A press plunger needs a flat face for BNC plugs, fitted by hand and parked on the tool's side when not in use.

- In use: the plunger's end is 10.5 mm across, with a 6 mm mouth 3 mm deep, then M5 × 0.5 down to 10.5 mm. Thrust 2.5 kN.
- Face to stand 4 to 7 mm beyond the plunger's end.
- Parked: an M5 × 0.5 hole through a 2.5 mm plate. Behind the plate there is 7 mm of free depth, from its outer face.
- Beside that hole a pin head, 7.3 mm across, stands 2 mm off the plate and can lift 0.3 mm more. It moves to within 10.7 mm, centre to centre.
- 20,000 a year.

Two homes shape this piece. The stud is M5 × 0.5 and 6.5 mm long: it reaches past the plunger's 3 mm mouth into about 3 mm of thread, and stays inside the free depth when parked. There it holds by about three turns, which is enough for its own few grams.

The face is a knurled disc, 15 mm across and 3 mm thick. When parked it overlaps the moving pin head, since 7.5 + 3.65 mm is more than 10.7. So an 8 mm neck, 2.6 mm long, lifts it clear, with 0.3 mm left when the pin head has lifted.

In use the neck's shoulder takes the thrust, not the thread. It bears on the ring between 8 and 6 mm, 22 mm², at 114 MPa. That suits 11SMnPb30, turned from bar. An undercut under the shoulder lets it seat flat.

The part in CadQuery (millimetres):

```python
"""Disc adaptor."""

from math import pi
import cadquery as cq

STUD_D = 5
STUD_L = 6.5
UNDERCUT_D = 4.2
UNDERCUT_L = 1
DISC_D, DISC_T, DISC_NECK_D, DISC_NECK_L = 15, 3, 8, 2.6  # parked by three threads in the head plate until it is needed
KNURL_DEPTH, KNURL_PITCH, BREAK = 0.25, 1, 0.4


def turned(corners):
    """A solid of revolution about z, from corners (radius, z)."""
    return cq.Workplane("XZ").polyline(corners).close().revolve(360, (0, 0, 0), (0, 1, 0))


def knurl(diameter, z0, z1):
    """The grooves of a straight knurl."""
    return (
        cq.Workplane("XY", origin=(0, 0, z0))
        .polarArray(diameter / 2, 0, 360, round(diameter * pi / KNURL_PITCH))
        .polygon(4, 2 * KNURL_DEPTH)
        .extrude(z1 - z0)
    )


STUD = [(0, -STUD_L), (STUD_D / 2 - BREAK, -STUD_L), (STUD_D / 2, BREAK - STUD_L), (STUD_D / 2, -UNDERCUT_L), (UNDERCUT_D / 2, -UNDERCUT_L), (UNDERCUT_D / 2, 0)]

top = DISC_NECK_L + DISC_T
disc = turned([*STUD, (DISC_NECK_D / 2, 0), (DISC_NECK_D / 2, DISC_NECK_L), (DISC_D / 2, DISC_NECK_L), (DISC_D / 2, top - BREAK),
               (DISC_D / 2 - BREAK, top), (0, top)])

result = disc.cut(knurl(DISC_D, DISC_NECK_L, top))
```
